A screen between a pump's cooling fan and its hot cylinder must stop fingers and pass air. Datum: shaft axis (y away from the oil tank, z up) and the cylinder's end face (x away from the fan), in mm.

- Blades lie beyond x -49; ISO 13857 applies.
- Cylinder flange: 254 across, centred at z -13.9, x 0 to 22. An oil rib under it, about 24 wide, reaches down to z -142.9.
- The oil coil ends at x 7.5. Its 12 mm tubes pass at y -139, z -106, and, still bending from up and outward, at y 98, z -131.
- M6 threads: in a tray with its top at z -180, at x 22, y ±145; in a casting face at x 16.5, y -55, z 125.
- Two screws behind the screen, at y ±45, z -158, hold the tray; their key must pass through the screen.
- Casting blocks the air at y below 7, z above 74.
- Tank wall at y -158; at the screen it starts above z -167, over a rounded corner. The hood, inside y 169.5 and z 168.5 with a 50° slope between, lifts off upward. Its comb straddles the screen's edge at z 59 to 71, with a slot from x 6.8 to 13.7 and y up to 164.7.
- 400 a year.

Square holes of 10 mm need 25 mm to the blades, and here there are more than 50. So I punch the largest hole that this rule favours, at a pitch of 13 mm, which opens 59% of the field. No holes go where the casting would block them.

The sheet is 1.5 mm steel, turret punched, bent and powder coated. It stands at x 9.5 to 11, about 2 mm clear of the coil and inside the comb's slot. The opening for the flange has a radius of 132 mm, which leaves a 5 mm ring, and 3 mm under the oil rib. One tube gets a 16 mm hole. The other is still in its bend, so it gets a slot of 16 x 44 mm, tilted along the bend.

A foot bent along the lower edge takes the two tray screws. The casting's face lies 5.5 mm beyond the sheet, and a pressed dimple of that height reaches it, so no spacer is needed. The upper edge follows the hood with a gap, so the hood lifts off freely.

The part in build123d (millimetres):

```python
"""Fan guard. Keeps fingers from the fan on the cylinder's side; it stands on the tray, and its dimple is screwed to the valve chest,
which is the brief's casting. Here x = 0 lies 6 mm behind the cylinder's end face, so each x is 6 less than in the brief"""

from math import acos, atan2, cos, degrees, hypot, radians, sin
from build123d import *

CLEAR = {3: 3.4, 4: 4.5, 5: 5.5, 6: 6.6, 8: 9, 10: 11, 12: 14.5}
G18 = (9.73, 0.907)
G14 = (13.16, 1.337)
AXIS_Z = 210
BORE_D = 200
ROTOR_D = 172
TOP_GAP = 0.1
ECC = (BORE_D - ROTOR_D) / 2 - TOP_GAP
CYL_FLANGE_R = 127
CYL_BOLT_R = 117
GALLERY_Z = -ECC - CYL_BOLT_R
PAD_Y = -155
CHEST_Z = (74, 143)
CHEST_BACK = 7
FEED_FACE = 82
OIL_TUBE = 12
RETURN_TUBE = 6
COIL_R = 149
COIL_FULL_TURNS = 7
BANJO = {OIL_TUBE: (G14, 16, 22, 38), RETURN_TUBE: (G18, 11, 16, 27)}  # thread, height of the tube, block, reach
TRAY_T = 5
TRAY_Z = -185
TRAY_HALVES = (162, 58)
TRAY_SCREWS = [(-45, -158), (45, -158)]
GUARD_X, GUARD_FOOT_X, GUARD_GAP, GUARD_TANK_Y, GUARD_HOLE_R, GUARD_PITCH, GUARD_RIM = 3.5, 24, 9, -157, CYL_FLANGE_R + 5, 13, 4
GUARD_FEET = [(16, -145), (16, 145)]
GUARD_SCREW = (-55, 125)
DIMPLE = (16, 5.5)
LEG_HOLE_D = OIL_TUBE + 4
LEG_SLOT_L = 44
HOOD_T = 1.5
HOOD_BEND = 2
HOOD_HALF = 171
HOOD_TOP = 170
SLOPE_Y, SLOPE_ANGLE = 93, 50
SLOPE_L = (HOOD_HALF - SLOPE_Y) / cos(radians(SLOPE_ANGLE))
SLOPE_Z = HOOD_TOP - SLOPE_L * sin(radians(SLOPE_ANGLE))
VENT = 10
TANK_Y, TANK_Z = -334, 38
TANK_PAD = PAD_Y - TANK_Y
RISE = AXIS_Z - TANK_Z
PICKUP_Z = 66
X, Y, Z = Vector(1, 0, 0), Vector(0, 1, 0), Vector(0, 0, 1)
UP = (Align.CENTER, Align.CENTER, Align.MIN)
CUT = Mode.SUBTRACT


def facing(point, way, x_dir=None):
    """The place at a point whose z points along way."""
    return Plane(origin=point, x_dir=x_dir, z_dir=way).location


def around(r, angle, z=0):
    """y and z at a radius and angle from an axis at height z."""
    return r * sin(radians(angle)), z + r * cos(radians(angle))


def grid(pitch, count):
    """The points of a square pattern about the origin."""
    steps = [(k - (count - 1) / 2) * pitch for k in range(count)]
    return [(u, v) for u in steps for v in steps]


def bosses(points, way, d, length, mode=Mode.ADD):
    with Locations(*[facing(p, way) for p in points]):
        Cylinder(d / 2, length, align=UP, mode=mode)


def holes(points, way, d, depth):
    bosses(points, way, d, depth, CUT)


def figure(*corners):
    """A polygon; a third number at a corner is its radius."""
    with BuildSketch() as outline:
        Polygon(*[c[:2] for c in corners], align=None)
        for u, v, r in [c for c in corners if len(c) == 3]:
            fillet(outline.vertices().sort_by_distance((u, v, 0))[0], r)
    return outline.sketch


def along_x(sketch, x0, x1, mode=Mode.ADD):
    """Extrudes a sketch in y and z."""
    extrude(Plane.YZ.offset(x0) * sketch, x1 - x0, dir=X, mode=mode)


def along_y(sketch, y0, y1, mode=Mode.ADD):
    """Extrudes a sketch in x and z."""
    extrude(Plane.XZ.offset(-y0) * sketch, y1 - y0, dir=Y, mode=mode)


def disc(d, at=(0, 0)):
    with BuildSketch() as outline:
        with Locations(at):
            Circle(d / 2)
    return outline.sketch


GUARD_SEAT = [(GUARD_X + HOOD_T + DIMPLE[1], *GUARD_SCREW)]
SUPPLY = (TANK_Y + TANK_PAD + BANJO[OIL_TUBE][1], PICKUP_Z - RISE)  # y and z of the coil's two legs
DELIVERY = (FEED_FACE + BANJO[OIL_TUBE][1], GALLERY_Z)
COIL_END = 360 * COIL_FULL_TURNS + degrees(atan2(*DELIVERY) - acos(COIL_R / hypot(*DELIVERY)))
LEG_SLOT_AT, LEG_SLOT_TURN = Vector(DELIVERY) + Vector(around((LEG_SLOT_L - LEG_HOLE_D) / 2, COIL_END - 90)), (180 - COIL_END) % 360


def guard_pressing():
    """The sheet with its foot, the openings for cylinder and coil, and the holes that let air on to the cylinder"""
    t, x, foot, half, top = HOOD_T, GUARD_X, TRAY_Z + TRAY_T, TRAY_HALVES[0], HOOD_TOP - GUARD_GAP
    knee, shoulder_y, shoulder_z = foot + 8, SLOPE_Y - GUARD_GAP / 2, SLOPE_Z - GUARD_GAP / 3
    with BuildSketch() as sheet:
        add(figure((-half, knee), (half, knee), (half, shoulder_z), (shoulder_y, top), (GUARD_TANK_Y, top), (GUARD_TANK_Y, knee + 4), (-half, knee + 4)))
        add([disc(2 * GUARD_HOLE_R, (0, -ECC)), disc(LEG_HOLE_D, SUPPLY)], mode=CUT)
        with Locations(LEG_SLOT_AT):
            SlotOverall(LEG_SLOT_L, LEG_HOLE_D, rotation=LEG_SLOT_TURN, mode=CUT)
        # two holes of the lowest row let a key to the tray's screws; none lies before the valve chest
        face, count = sheet.face(), 2 * round(half / GUARD_PITCH + 1)
        places = [(y, TRAY_SCREWS[0][1] + GUARD_PITCH * (count - 1) / 2 + z) for y, z in grid(GUARD_PITCH, count)]
        with Locations(*[(y, z) for y, z in places if (y > CHEST_BACK or z < CHEST_Z[0])
                         and all(face.is_inside((y + u, z + v)) for u, v in grid(VENT / 2 + GUARD_RIM, 3))]):
            Rectangle(VENT, VENT, mode=CUT)
    with BuildPart() as part:
        along_x(sheet.sketch, x, x + t)
        along_y(figure((x, knee), (x, foot, HOOD_BEND + t), (GUARD_FOOT_X, foot), (GUARD_FOOT_X, foot + t), (x + t, foot + t, HOOD_BEND), (x + t, knee)),
                -half, half)
        holes([(*at, foot) for at in GUARD_FEET], Z, CLEAR[6], t)
    return part.part


(d, h), (y, z) = DIMPLE, GUARD_SCREW
with BuildPart() as part:
    add(guard_pressing())
    for x, mode in ((GUARD_X + HOOD_T, Mode.ADD), (GUARD_X, CUT)):
        with Locations(facing((x, y, z), X)):
            Cone(d / 2 + h, d / 2, h, align=UP, mode=mode)
    holes(GUARD_SEAT, -X, CLEAR[6], HOOD_T)

result = part.part
```
